If the limit switch fails, something solid must stop a robot's tipping drive at 55 degrees. The drive's crank, 8 mm thick, turns midway between two upright steel cheeks that are 3 mm thick and 130 mm apart inside. The stop spans this gap and meets the crank's straight back edge at a lever of 30 mm from the shaft.

At that point the actuator's peak gives 55 N m, and a 15 kg parcel hanging on the tray's lip adds 14, so the stop takes 2,300 N at mid-length. There is room for a depth of up to 20 mm, and the cheeks' holes will be placed to suit. It should also hold the cheeks at their distance. The order is for 200 a year.

A round bar does both jobs: it stops the crank and ties the cheeks. With its ends taken as free to turn, the bending moment is 2,300 × 130 / 4 = 75,000 N mm. A 16 mm bar sees 75,000 / 402 = 186 MPa, about half the yield of cold-drawn free-cutting steel. A 12 mm bar would see 440 MPa and stay bent.

The bright bar keeps its drawn surface, so the lathe only faces it to 130 mm, chamfers the ends and taps them. Zinc plating keeps off rust. Square ends seat flat on the cheeks and set their distance.

Each end has an M5 thread 12 mm deep, for a screw from outside through the cheek. Being round, the bar needs no turning into position: the crank meets the same surface whichever way it is fitted.

The model, in FreeCAD:

```python
"""Tilt stop. A bar that ties the cheeks together; the crank's back meets it just past full tilt."""

import FreeCAD as App
import Part
from FreeCAD import Vector

PLATE = 3
FRAME_HALF = 68
STOP_D = 16
STOP_THREAD = 12


def tapped(d, deep, core, place):
    """A blind thread that runs down from that place, with its core hole and the drill's point."""
    drilled = deep + 3 * (d - core)
    thread = Part.makeCylinder(d / 2, deep, Vector(0, 0, -deep))
    hole = Part.makeCylinder(core / 2, drilled, Vector(0, 0, -drilled))
    point = Part.makeCone(0, core / 2, 0.3 * core, Vector(0, 0, -drilled - 0.3 * core))
    return thread.multiFuse([hole, point]).removeSplitter().transformed(place.toMatrix())


length, r = 2 * (FRAME_HALF - PLATE), STOP_D / 2
part = Part.makeCylinder(r, length)
part = part.makeChamfer(0.5, [e for e in part.Edges if isinstance(e.Curve, Part.Circle)])
part = part.cut(tapped(5, STOP_THREAD, 4.2, App.Placement(Vector(0, 0, length), App.Rotation())))
part = part.cut(tapped(5, STOP_THREAD, 4.2, App.Placement(Vector(0, 0, 0), App.Rotation(Vector(1, 0, 0), 180))))

result = part
Part.show(result)
```
